- Locks one leg of a telescopic handle at two heights. A thumb frees it, only when the machine is packed.
- It sits crosswise in a plug on the sliding tube. Distances are from the leg's centre line, outward.
- Plug: an 8 mm bore, with a stop for the button's tail at -0.6 and a coil spring 5.6 mm across behind it.
- Fixed outer tube: aluminium wall from 12.8 to 14, with a 6.3 mm hole at each height.
- A thumb can press it level with the tube's face, no deeper. Moving the handle must then do the rest.
- Someone leaning on the handle loads each button with 165 N along the tube.
- Outdoor air, dust. Two per machine: 4,800 a year.

This is a small round part with one shoulder, so it is turned from free-cutting steel bar and zinc plated.

The body is 7.6 mm across and runs in the 8 mm bore. A shoulder at 12.8 rests inside the tube's wall and keeps the button from flying out. The 6 mm nose passes the hole.

The nose is straight to 14.6, so in the locked position the whole wall bears on a straight flank. The load gives 165 / (6 × 1.2) = 23 MPa on the aluminium.

Beyond that, a 45 degree ramp leads to the tip at 16.2. Pressing the tip level moves it by 2.2 mm, and now only the ramp lies in the wall. The sliding handle pushes it in the rest of the way. Clearing the wall takes 3.4 mm in all. The tail, at 3, leaves 3.6 before it meets the stop.

The part in CadQuery (millimetres):

```python
"""Snap button."""

import cadquery as cq

OUTER = (28, 25, 1.2, 3)
SNAP_D = 7.6
SNAP_NOSE = 6
SNAP_TAIL = 3
SNAP_PROUD = 2.2
SNAP_RAMP = 1.6


def turned(*profile):
    """A half section (radius, z) revolved about z."""
    return cq.Workplane("XZ").polyline(profile).close().revolve(360, (0, 0), (0, 1))


def bore_of(tube):
    return tube[0] - 2 * tube[2], tube[1] - 2 * tube[2]


def make_snap_button():
    """Its straight nose stands through the outer tube's whole wall, and its shoulder keeps it in."""
    body, nose, shoulder_z, tip = SNAP_D / 2, SNAP_NOSE / 2, bore_of(OUTER)[0] / 2, OUTER[0] / 2 + SNAP_PROUD
    return turned(
        (0, SNAP_TAIL),
        (body, SNAP_TAIL),
        (body, shoulder_z),
        (nose, shoulder_z),
        (nose, tip - SNAP_RAMP),
        (nose - SNAP_RAMP, tip),
        (0, tip),
    )


result = make_snap_button()
```
